- Carries a turning knob round a toy generator's crank axis, at 51 mm from it.
- Datum: crank axis and the shoulder at the foot of the spindle's hexagon; z outward.
- Hexagon: 6 mm across flats at the foot, 8.8 mm long, tapering 0.6 degrees a side, with a 2.3 mm screw into its end (4.4 mm head).
- A fixed bearing nose, 13.5 mm across, ends 0.2 mm below the shoulder; the casing's face is 12.2 mm below.
- Knob: eight-sided, 11.2 mm across flats and 22 mm long; 7.65 mm bore 8.4 mm deep, then a 1.8 mm web with a 5.25 mm hole. A washer-head screw, 2.3 by 8 mm, holds it; it must spin freely.
- Load: 0.35 N m in a jerk, so 6.9 N at the knob, either way.
- A child assembles it with a screwdriver.
- 50,000 a year.

The knob's force bends the arm in its own plane and, because it acts well outside, twists it too. In plane it is easy: 6.9 N over 46 mm is 317 N mm at the hub's edge, and a plate 13 mm wide and 1.8 mm thick alone takes that at 6 MPa. Against bending out of plane I add two ribs 3.8 mm high, a gusset at the hub and a 3.2 mm rib on the back. The back rib starts 7.8 mm from the axis, so it passes the bearing nose by about 1 mm.

It is one ABS moulding. The hub is eight-sided, 10.2 mm across flats, with at least 1.5 mm round the hexagon. Its socket follows the hexagon's taper with 0.1 mm of play, and the screw head sits sunk in the top.

The knob runs on a 7.4 mm pin with a 5 mm neck. The screw seats on the neck, which stands 0.4 mm above the web when the knob rests on the arm, so tightening never clamps the knob.

CAD program (CadQuery, mm):

```python
"""Crank arm. z is the crank axis, outward; the shoulder at the hexagon's foot lies at z = 32.2 (ARM_Z), not at 0."""

from math import cos, radians, tan
import cadquery as cq

WALL = 1.5
DRAFT = 1
FINE_DRAFT = 0.6
LEAD_IN = 0.3
PILOT_D, CLEAR_D, COUNTERBORE_D = 1.8, 2.6, 5
HEX_AF, HEX_Z = 6, 41
CRANK_R, ARM_W, ARM_Z, ARM_T = 51, 13, 32.2, 1.8
ARM_FACE = ARM_Z + ARM_T
HUB_AF, HUB_Z, ARM_RIB_X, ARM_RIB_H, ARM_RIB_T, ARM_RIB_R = 10.2, 45.6, 3.6, 3.8, 2, 1.2
KNOB_PIN_D, KNOB_PIN_Z, KNOB_NECK_D, KNOB_SCREW_Z = 7.4, 42.4, 5, 44.6


def peg(d, z0, z1, at=(0, 0), draft=FINE_DRAFT):
    """A round boss or hole, d across at z0, that narrows toward z1."""
    high = abs(z1 - z0)
    cone = cq.Solid.makeCone(
        d / 2,
        d / 2 - high * tan(radians(draft)),
        high,
        pnt=cq.Vector(*at, z0),
        dir=cq.Vector(0, 0, 1 if z1 > z0 else -1),
    )
    return cq.Workplane(obj=cone)


def lead_in(d, z, way, at=(0, 0)):
    """The chamfer at the mouth of a hole that runs from z up (way 1) or down (-1)."""
    return peg(d + 2 * LEAD_IN, z, z + way * LEAD_IN, at, 45)


def pilot(z0, z1, at=(0, 0)):
    """A hole in which the screw forms its thread."""
    return peg(PILOT_D, z0, z1, at).union(lead_in(PILOT_D, z0, 1 if z1 > z0 else -1, at))


def drafted(width, length, z0, z1, at=(0, 0), draft=FINE_DRAFT):
    """A block, width by length at z0, that narrows toward z1."""
    less = abs(z1 - z0) * tan(radians(draft))
    return (
        cq.Workplane("XY", origin=(*at, z0))
        .rect(width, length)
        .workplane(offset=z1 - z0)
        .rect(width - 2 * less, length - 2 * less)
        .loft(ruled=True)
    )


tip = (0, CRANK_R)

gusset = (
    cq.Workplane("YZ")
    .polyline([(0, ARM_FACE), (24, ARM_FACE), (4, ARM_FACE + 7.8), (0, ARM_FACE + 7.8)])
    .close()
    .extrude(ARM_RIB_T, both=True)
    .intersect(drafted(ARM_RIB_T, 2 * CRANK_R, ARM_FACE, HUB_Z))
)

hub = (
    cq.Workplane("XY")
    .transformed(offset=(0, 0, ARM_FACE), rotate=(0, 0, 22.5))
    .polygon(8, HUB_AF / cos(radians(22.5)))
    .extrude(HUB_Z - ARM_FACE, taper=DRAFT)
    .faces(">Z")
    .edges()
    .chamfer(0.6)
)

arm = (
    cq.Workplane("XY", origin=(0, CRANK_R / 2, ARM_Z))
    .slot2D(CRANK_R + ARM_W, ARM_W, 90)
    .extrude(ARM_T)
    .union(gusset)
    .union(hub)
)

rib_l = CRANK_R - ARM_W / 2
for s in (-1, 1):
    rib = drafted(ARM_RIB_T, rib_l, ARM_FACE, ARM_FACE + ARM_RIB_H, (s * ARM_RIB_X, rib_l / 2 + 0.5))
    arm = arm.union(rib.faces(">Z").edges(">Y").fillet(ARM_RIB_R))
rib = drafted(ARM_RIB_T, CRANK_R - 6.8, ARM_Z, ARM_Z - 3.2, (0, CRANK_R / 2 + 4.4))
arm = arm.union(rib.faces("<Z").edges("<Y").fillet(ARM_RIB_R))

arm = (
    arm.union(peg(KNOB_PIN_D, ARM_FACE, KNOB_PIN_Z, tip))
    .union(peg(KNOB_NECK_D, KNOB_PIN_Z, KNOB_SCREW_Z, tip))
    .cut(pilot(KNOB_SCREW_Z, ARM_FACE, tip))
)

hexagon = (
    cq.Workplane("XY", origin=(0, 0, ARM_Z))
    .polygon(6, (HEX_AF + 0.1) / cos(radians(30)))
    .extrude(HEX_Z - ARM_Z, taper=FINE_DRAFT)
)
clearance = cq.Workplane("XY", origin=(0, 0, HEX_Z)).circle(CLEAR_D / 2).extrude(HUB_Z - HEX_Z)

result = (
    arm.cut(hexagon)
    .cut(peg(COUNTERBORE_D + 0.2, HUB_Z, HEX_Z + WALL, draft=DRAFT))
    .cut(clearance)
)
```
